Design the heated top of a laboratory hotplate stirrer; we build 10,000 a year. Glass vessels up to 131 mm across the base stand on it, 220 N at most. Users judge colours against it and wipe it with ethanol. It runs at 340 °C, and a fault may take it to 420 °C.

Datum: centre of the top face, z up. A 600 W heater pack, 124 mm across and 5.6 mm thick when clamped, lies against the underside and heats at 7 W/cm². Below it comes a backing 127 mm across and 2.4 mm thick, held by M3 screws at radius 58.5 mm, at 30° and every 60° on. An M4 earth screw sits at the same radius at 0°. The pack has 9 mm wide notches at all seven places, the backing has one at 0° only.

Two sensors, 8 x 2.2 x 1 mm on 0.4 mm slips, lie above the pack at x = 11, y = ±1.5. Their leads go down at x = 43. Drips from the edge must land on a shield 141 mm across.

Heat has to spread evenly and the top must be white, so this is a die casting in A380 with a sprayed ceramic coat good to 450 °C. At about 100 W/mK, 7 W/cm² drops only 3 K through the 4.5 mm thickness.

The plate is 135 mm across, which leaves a flat of 131.6 mm inside the 1.5 mm edge radius. The 12.5 mm rim covers the edge of pack and backing and drips inside the shield.

Six bosses end 10.1 mm below the top, so the pack gets its 5.6 mm. They are 8 mm wide at the root, to clear the notches, and run into the skirt. Their M3 holes are blind and stop 1.75 mm under the top. The earth boss reaches down to the rim's level.

The sensor groove is 6 mm wide and 2.1 mm deep, which leaves 2.4 mm of metal above it. Top, heater seat, groove and threads are machined after casting.

CAD program (CadQuery, mm):

```python
"""Plate."""

import math
import cadquery as cq

DRAFT = 1
BOSS_DRAFT = 2.5
PLATE_D = 135
PLATE_RIM = 12.5
PLATE_EDGE_R = 1.5
PLATE_T = 4.5
SKIRT_T = 3
BOSS_D = 8
BOSS_H = 5.6
BOSS_R = 58.5
CLAMPS = (30, 90, 150, 210, 270, 330)
EARTH = (0,)
LANE = 6
GROOVE_X = 6
GROOVE_H = 2.1
LEADS_X = 43
PITCH = {3: 0.5, 4: 0.7, 5: 0.8, 10: 1.5}


def ring(angles, r):
    return [(r * math.cos(math.radians(a)), r * math.sin(math.radians(a))) for a in angles]


PLATE_TAPS = [(ring(CLAMPS, BOSS_R), -PLATE_T - BOSS_H, 3, 7.6),
              (ring(EARTH, BOSS_R), -PLATE_RIM, 4, 9)]


def tapped(points, mouth, d, depth):
    """What drill and tap take away; under a blind thread a flat drill goes 1.5 pitches on."""
    plane = cq.Workplane("XY", origin=(0, 0, mouth))
    thread = plane.pushPoints(points).circle(d / 2).extrude(depth)
    drill = plane.pushPoints(points).circle((d - PITCH[d]) / 2).extrude(depth + 1.5 * PITCH[d])
    return thread.union(drill)


def boss(height):
    """A boss under the plate, which narrows downward."""
    x0, x1 = BOSS_R - BOSS_D / 2, PLATE_D / 2 - 1.2  # tied to the skirt
    outline = cq.Sketch().rect(x1 - x0, BOSS_D).vertices().fillet(BOSS_D / 2 - 0.5)
    plane = cq.Plane(origin=((x0 + x1) / 2, 0, -PLATE_T), xDir=(1, 0, 0), normal=(0, 0, -1))
    return cq.Workplane(plane).placeSketch(outline).extrude(height, taper=BOSS_DRAFT)


def plate_casting():
    r, lean = PLATE_D / 2, math.tan(math.radians(DRAFT)) * PLATE_RIM
    plate = (
        cq.Workplane("XZ")
        .polyline([(0, 0), (0, -PLATE_T), (r - SKIRT_T - 2 * lean, -PLATE_T),
                   (r - SKIRT_T, -PLATE_RIM), (r, -PLATE_RIM), (r - lean, 0)])
        .close()
        .revolve(360, (0, 0, 0), (0, 1, 0))
        .faces(">Z").edges().fillet(PLATE_EDGE_R)
        .faces(cq.selectors.NearestToPointSelector((0, 0, -PLATE_T))).edges().fillet(1.5)
    )
    for angles, height in ((CLAMPS, BOSS_H), (EARTH, PLATE_RIM - PLATE_T)):
        for a in angles:
            plate = plate.union(boss(height).rotate((0, 0, 0), (0, 0, 1), a))
    return plate


# the sensors' groove
groove = (
    cq.Workplane("XY", origin=((GROOVE_X + LEADS_X) / 2, 0, -PLATE_T))
    .slot2D(LEADS_X - GROOVE_X + LANE, LANE)
    .extrude(GROOVE_H)
)

plate = plate_casting().cut(groove)
for taps in PLATE_TAPS:
    plate = plate.cut(tapped(*taps))

result = plate
```
